- Side cover of the box behind a robot's gripper. It also carries two small devices.
- Datum: x from the box's mounting face, z up from the flange's axis; mm.
- It lies on the edges of two 12 mm aluminium end plates, at x = 0 to 12 and 154 to 166. They run from z = -73 to 62 and may be tapped 8 mm deep.
- The roof overhangs the cover from z = 62 up.
- Camera: M24 barrel through the cover at (90, -36), 120 g, clamped by its own nut.
- Gripper driver: 26 × 54 × 10, 30 g, upright on the outside, centred at (62, 33). Its wires go into the box behind it.
- The cover comes off for service. Every gram counts at the end of the arm.
- Cleanroom. 50 a year.

Two devices weighing 150 g together need little strength, and mass at the arm's end costs torque in every joint. So this is a flat sheet of 5052 aluminium, 1.5 mm thick, about 86 g. It is laser-cut with no folds, since the end plates already give it flat edges to lie on, and anodised so that it wipes clean.

The sheet is 166 × 134 mm, which leaves 0.5 mm under the roof and the same at the bottom. Four 3.4 mm holes for M3 screws sit over the middle of the end plates' edges, at x = 6 and 160.

The camera's hole is 24.3 mm. Behind the driver a 22 mm hole lets the wires through; the driver is 26 mm wide, so it covers the hole and keeps 2 mm of land on each side for its adhesive. The sheet has no vent slot. One of 130 × 2.5 mm near the lower edge would save only about 1.3 g and serve neither device, and in a cleanroom it would let dust out of the box and wiping fluid in. The 0.5 mm gaps at the top and bottom edges would leak in the same way. So each is closed by a strip of closed-cell foam, 142 mm long, 5 mm wide and 3 mm thick, glued to the inside of the sheet between the end plates. It stands 1 mm past the edge, so that the box's roof or floor squeezes it by 0.5 mm, and the cover still comes off.

The model, in build123d, which shows the sheet without its foam strips:

```python
"""Tool front cover, drawn flat: x is the brief's x, y is the brief's z, and z points out of the box from the end plates' edges."""

from functools import cache
from build123d import *

CLEAR = {3: 3.4, 4: 4.5, 5: 5.5, 6: 6.6, 8: 9, 12: 13.5}
BOX_L = 166
BOX_Z = (-73, 62)
BOX_END_T = 12
BOX_COVER_T = 1.5
PORT_AT = (90, -36)
PORT_D = 24
AMPLIFIER_AT = (62, 33)


def cut_holes(points, d):
    """Plain holes in a sketch."""
    with Locations(*points):
        Circle(d / 2, mode=Mode.SUBTRACT)


BOX_H, BOX_MID = BOX_Z[1] - BOX_Z[0], sum(BOX_Z) / 2
BOX_ENDS = (0, BOX_L - BOX_END_T)
COVER_SCREW_Z = (BOX_Z[0] + 22, BOX_Z[1] - 22)
BOX_COVER_SCREWS = [(x + BOX_END_T / 2, z) for x in BOX_ENDS for z in COVER_SCREW_Z]


def tool_cover(front):
    with BuildPart() as sheet:
        with BuildSketch():
            with Locations((BOX_L / 2, BOX_MID)):
                RectangleRounded(BOX_L, BOX_H - 1, 2)  # foam strips, glued on inside, close the gaps at top and bottom
            cut_holes(BOX_COVER_SCREWS, CLEAR[3])
            if front:
                cut_holes([PORT_AT], PORT_D + 0.3)
                cut_holes([AMPLIFIER_AT], 22)
        extrude(amount=BOX_COVER_T)
    return sheet.part


@cache
def make_tool_front_cover():
    return tool_cover(True)


result = make_tool_front_cover()
```
